One side of an aluminium roof hatch hangs from its turning shaft by this part. Measured from the axis of the 35 mm shaft, the hatch's side flange is an upright strip, 2 mm thick, from 103 to 121 mm below, starting 71 mm to the rear and running on for 988 mm. A fixed post stands 39 mm outboard of that flange, and the roof lies 130 mm below the axis. The hatch weighs 18 kg and needs 70 N m to lift; assume that all of it may pass through here. It stays outdoors, and the yearly number is 20.

The part joins a round shaft to a thin strip lower down and further back. A flat plate beside the flange reaches both. Since the hatch is aluminium and the joints are welded, I use 6061-T6, laser-cut from 20 mm plate.

The hub has a 38 mm radius round a 35.3 mm hole, so the shaft slides in before welding. A laser cut this deep can taper by more than the 0.3 mm of play, so the hole is cut at 33 mm and then bored to size. From there the plate spreads to a foot 170 mm long, from 70 to 240 mm behind the axis. The foot ends level with the flange's lower edge and stays 9 mm above the roof.

At 20 mm thick it leaves 19 mm to the fixed post, room for the seam round the shaft. The 70 N m act there at 17.5 mm, which is 4 kN. Spread round both faces, that is 18 N per mm of seam, so the strength lost near the weld does no harm.

The seam at the foot needs more care. The flange has a tenth of the plate's thickness and would burn through before the cold plate melts. Preheat the plate to about 100 °C, and aim the arc at it rather than at the flange.

The model, in CadQuery:

```python
"""Lid cheek. The lid's far side hangs on it; drawn from the pivot, x forward."""

import math
import cadquery as cq

BOX_T = 2
LID = (1460, 1000, 18)
LID_CURB = (25, 25, 2)
LID_CHEEK_T = 20
LID_HUB_R = 38
LID_SHAFT_D = 35
STAY_H = 155
STAY_R = 25


def polar(radius, angle):
    return radius * math.cos(math.radians(angle)), radius * math.sin(math.radians(angle))


def touch(x, y, side):
    """Where the tangent from (x, y) meets the hub; side 1 is anticlockwise of the point, -1 clockwise."""
    angle = math.atan2(y, x) + side * math.acos(LID_HUB_R / math.hypot(x, y))
    return polar(LID_HUB_R, math.degrees(angle))


LID_TOP, LID_PIVOT_Z = LID_CURB[1] + BOX_T, STAY_H - STAY_R  # heights over the roof

foot = LID_TOP - LID[2] - LID_PIVOT_Z

result = (
    cq.Workplane("XY")
    .moveTo(-240, foot)
    .lineTo(-70, foot)
    .lineTo(*touch(-70, foot, 1))
    .threePointArc(polar(LID_HUB_R, 45), touch(-240, foot, -1))
    .close()
    .moveTo(0, 0)
    .circle((LID_SHAFT_D + 0.3) / 2)
    .extrude(LID_CHEEK_T)
)
```
